Design the upper closure of an air barrel that drives glue out of a cartridge at 5 bar. The barrel is 40 mm across with a 32 mm bore, and has a male M40 x 1 thread, 28 mm long, down from its end face; a piston may stand 1 mm below that face. The closure receives a G1/8 push-in fitting with a 13 mm hexagon on the barrel's axis, and beside it an M5 relief valve with a 7 mm hexagon. It seals with an O-ring 34 x 1.5 mm and comes off for service. The yearly number is 300, one for each machine.

Pressure acts inside the O-ring's outer edge: 0.5 MPa x 1,075 mm² = 540 N. Twelve millimetres of M40 x 1 thread hold that easily, so ports and seal set the shape.

The cap is turned from 6061 bar, 46 mm across and 30 long. A recess 37.2 mm wide and 1.2 deep faces the barrel's end. The ring lies against its wall and is squeezed from 1.5 to 1.2 mm, or 20 %, when metal meets metal; overtightening can't crush it. The same recess spreads air over the piston.

A 3 mm relief beside the seat lets the thread run out. The top is nearly 14 mm thick, which gives both ports full threads. The M5 port stands 13 mm off the axis: far enough for the two hexagons to turn past each other, and still inside the O-ring.

A blind hole in the cap's side takes a pin spanner: 3 mm across, 5 deep, and 7 below the top. The outside is otherwise smooth and round; without the hole, a spanner on the fitting may unscrew only the fitting, and a hand may not free a cap that was tightened along with it. The hole lies in the solid top, 5 mm above the recess and a quarter turn from the M5 port, so it opens into neither.

The model, in CadQuery:

```python
"""Barrel cap. z runs up the barrel's axis; the barrel's end face, on which the cap seats, is at z = 282."""

import cadquery as cq

G18 = 9.73
BARREL_D = 40
BARREL_S = (141, 282)
CAP_D, CAP_S, RELIEF_VALVE_Y = 46, (267, 297), -13
SPANNER_D, SPANNER_DEEP, SPANNER_DOWN = 3, 5, 7  # hole for a pin spanner: across, deep, and below the top

r, thread, (low, high), seat = CAP_D / 2, BARREL_D / 2, CAP_S, BARREL_S[1]

# M40 x 1, with a seat for an O-ring 34 x 1.5 and a port G1/8
cap = (
    cq.Workplane("XZ")
    .polyline([
        (thread, low),
        (r - 0.5, low),
        (r, low + 0.5),
        (r, high - 0.8),
        (r - 0.8, high),
        (G18 / 2, high),
        (G18 / 2, seat + 1.2),
        (thread - 1.4, seat + 1.2),
        (thread - 1.4, seat),
        (thread + 0.2, seat),
        (thread + 0.2, seat - 3),
        (thread, seat - 3),
    ])
    .close()
    .revolve(360, (0, 0, 0), (0, 1, 0))
)

relief_valve = cq.Workplane("XY", origin=(0, RELIEF_VALVE_Y, high)).circle(5 / 2).extrude(seat - high)

# takes a pin spanner
spanner_hole = (
    cq.Workplane("XY", origin=(r, 0, high - SPANNER_DOWN))
    .polyline([
        (0, 0),
        (0, SPANNER_D / 2),
        (-SPANNER_DEEP, SPANNER_D / 2),
        (-SPANNER_DEEP - 0.3 * SPANNER_D, 0),
    ])
    .close()
    .revolve(360, (0, 0, 0), (1, 0, 0))
)

result = cap.cut(relief_valve).cut(spanner_hole)
```
